100,000 robotic mowers a year need a cover over the back of the body, round a separate centre trim and over both drive wheels. Heights count from the body's flat deck, x from the drive axle toward the tail.

The deck is 3.4 mm thick and has 4.3 mm holes, reached from below, at x −40 and 70, y ±94; x 185, y ±90; and x 244, y ±58. The trim's outer edge runs from x −120 on the centre line through y ±78.5 at x 10 to y ±47 at x 243; a stop button fills the gap between y ±42 behind it. The wheels are 206 mm across, their lugs lie between y 137 and 156, and their tops stand 23 mm above the deck. Cover and body can shift 12 mm back and 5 mm forward or sideways over them. It sees sun, rain and a leaning hand.

The wheels decide the form. A plain dome would lie only 2 to 8 mm above the deck over them, and they stand 23 mm above it. So the cover swells by up to 34 mm on each side, which leaves nearly 10 mm between the wheel's top and the underside, and over 7 mm at the rim there. Farther back the rim comes nearer to the lugs, to just under 4 mm at rest. The swelling is long enough to stay clear when the body shifts, though at the lip only by about 0.5 mm in the worst position, in front of the wheel with the body 12 mm back. Mouldings of this size vary by more, so a lug can rub there; the flanks of the swellings must rise by 2 mm at the rim, which leaves about 2 mm.

It is one U-shaped ASA moulding, open at the rear for the stop button. It is 3.6 mm thick measured upright, which leaves about 2.7 mm square to the steepest flanks of the swellings. A 0.6 mm seam follows the trim. The outer rim turns down in a rounded lip 5.5 mm deep, which stiffens the free edge.

Eight bosses reach down to the deck, with pilot holes for thread-forming screws from below, so no screw shows or collects water. They are drafted 0.6° and, like the skin, release straight up and down. The parting line lies just under the rounded edge, out of sight from above.

The part in CadQuery (millimetres):

```python
"""Top cover. Heights in the program count from the ground under the wheels; the body's deck lies at PLATEAU_Z."""

import math
import cadquery as cq

WALL = 3.4
SEAM = 0.6
PIN_DRAFT = 0.6
PLATEAU_Z = 183  # the level under the top cover
COVER_SCREWS = [(-40, 94), (70, 94), (185, 90), (244, 58)]
DOME = [(-200, 152), (-166, 172), (-142, 183.7), (-120, 192.6), (-90, 202), (-60, 208), (-10, 211.5), (50, 212.5), (105, 213), (162, 211), (195, 208.3), (234, 202.7), (279, 193.7), (330, 181)]  # x, height on the centre line
CAMBER = [(-200, 0.7), (-150, 0.8), (-110, 1.06), (-10, 1.08), (100, 1.28), (200, 1.31), (330, 1.15)]  # x, fall per 1000 y squared
HUMP = [(-135, 0), (-112, 2.5), (-97, 3), (-82, 7), (-63, 18), (-44, 27), (-25, 32), (-4, 33.7), (13, 32.5), (32, 27), (50, 19), (69, 8.5), (88, 1.5), (110, 0)]  # x, rise over the wheel
HUMP_FADE = [(74, 0), (100, 0.19), (120, 0.55), (136, 0.82), (155, 1), (200, 1.3)]  # y, share of that rise
TOP_LINES = [
    ((-93.5, 0), (-120, 0), (-167, 0)), ((-91, 18), (-117, 24), (-164, 43)), ((-83, 34), (-107, 45), (-153, 85)), ((-70, 45.5), (-91, 62), (-135, 117)),
    ((-53, 53), (-70, 73), (-108, 141)), ((-34, 56), (-45, 78), (-72, 153)), ((-14, 57), (-18, 79), (-32, 156)), ((10, 57), (10, 78.5), (8, 156.5)),
    ((42, 56.5), (42, 77.5), (50, 155.5)), ((80, 55.5), (80, 76.5), (94, 153)), ((120, 53.5), (122, 75.5), (142, 145)), ((160, 51.5), (164, 74), (190, 129)),
    ((194, 48.5), (199, 70.5), (231, 106)), ((220, 45.5), (225, 60), (263, 76)), ((240, 42.8), (243, 47), (282.5, 43)),
]
COVER_LIP = 5.5
PILOT = 3.2


def value_at(table, x):
    """The value at x on a curve that passes through the table's rows and never overshoots them."""
    xs = [row[0] for row in table]
    rates = [(b[1] - a[1]) / (b[0] - a[0]) for a, b in zip(table, table[1:])]
    slopes = [rates[0], *(2 * p * q / (p + q) if p * q > 0 else 0 for p, q in zip(rates, rates[1:])), rates[-1]]
    k = min(max(sum(v <= x for v in xs) - 1, 0), len(xs) - 2)
    h = xs[k + 1] - xs[k]
    t = min(max((x - xs[k]) / h, 0), 1)
    return (1 + 2 * t) * (1 - t) ** 2 * table[k][1] + t * (1 - t) ** 2 * h * slopes[k] + t * t * (3 - 2 * t) * table[k + 1][1] + t * t * (t - 1) * h * slopes[k + 1]


def steps(first, last, count):
    return [first + (last - first) * k / (count - 1) for k in range(count)]


def both(places):
    """Each place on the left and on the right."""
    return [(x, side * y) for x, y in places for side in (-1, 1)]


def pin(x, y, start, end, d):
    """A boss or hole of diameter d at its start; it narrows toward the end by the draft."""
    long = abs(end - start)
    tip = d / 2 - long * math.tan(math.radians(PIN_DRAFT))
    return cq.Solid.makeCone(d / 2, tip, long, cq.Vector(x, y, start), cq.Vector(0, 0, math.copysign(1, end - start)))


def boss(x, y, root, end, d=8):
    """A screw boss, of diameter d at its end."""
    grown = 2 * abs(end - root) * math.tan(math.radians(PIN_DRAFT))
    return pin(x, y, root, end, d + grown)


def cover_z(x, y):
    return value_at(DOME, x) - value_at(CAMBER, x) * y * y / 1000 + value_at(HUMP, x) * value_at(HUMP_FADE, abs(y))


def top_lines(per_row=3):
    """The rows of TOP_LINES with smooth ones between, from the left rear round the front to the right rear."""
    rows = [[cq.Vector(x, -y, 0) for x, y in row] for row in TOP_LINES[:0:-1]] + [[cq.Vector(x, y, 0) for x, y in row] for row in TOP_LINES]
    paths = [cq.Edge.makeSpline(list(line), parameters=list(range(len(rows)))) for line in zip(*rows)]
    return [[path.positionAt(k / per_row, mode="parameter") for path in paths] for k in range((len(rows) - 1) * per_row + 1)]


def strip(a, b, upper, lower):
    """An upright section from a toward b: two chains of curves, each a list of (distance, height)."""
    way = (b - a).normalized()
    chains = [[a + way * s + cq.Vector(0, 0, z) for s, z in curve] for curve in (*upper, *(c[::-1] for c in lower[::-1]))]
    edges = []
    for chain, following in zip(chains, chains[1:] + chains[:1]):
        if len(chain) > 1:
            edges.append(cq.Edge.makeSpline(chain, parameters=list(range(len(chain)))))
        if (chain[-1] - following[0]).Length > 1e-6:
            edges.append(cq.Edge.makeLine(chain[-1], following[0]))
    return cq.Wire.assembleEdges(edges)


def cover_shell():
    sections = []
    for _, a, b in top_lines():
        a = a + (b - a).normalized() * SEAM
        wide = (b - a).Length

        def z(s):
            p = a + (b - a) * (s / wide)
            return cover_z(p.x, p.y)

        top = [(s, z(s)) for s in steps(0, wide - 2.1, 7)]
        nose = [top[-1], (wide - 0.6, z(wide - 0.6) - 0.55), (wide, z(wide) - 1.9)]
        hem = z(wide) - COVER_LIP
        sections.append(strip(a, b, [top, nose, [(wide - 0.1, hem)]], [[(s, z(s) - WALL - 0.2) for s in steps(0, wide - 3, 7)], [(wide - 2.5, hem)]]))
    return cq.Solid.makeLoft(sections)


def hung_bosses(places, height, sunk=1.8):
    """Bosses from a shell down to the body's plateau, and their pilot holes."""
    bosses = [boss(x, y, height(x, y) - sunk, PLATEAU_Z) for x, y in both(places)]
    holes = [pin(x, y, PLATEAU_Z, height(x, y) - sunk - 1.4, PILOT) for x, y in both(places)]
    return cq.Workplane("XY").newObject(bosses), cq.Workplane("XY").newObject(holes)


bosses, holes = hung_bosses(COVER_SCREWS, cover_z)
result = cq.Workplane(obj=cover_shell()).union(bosses).cut(holes)
```
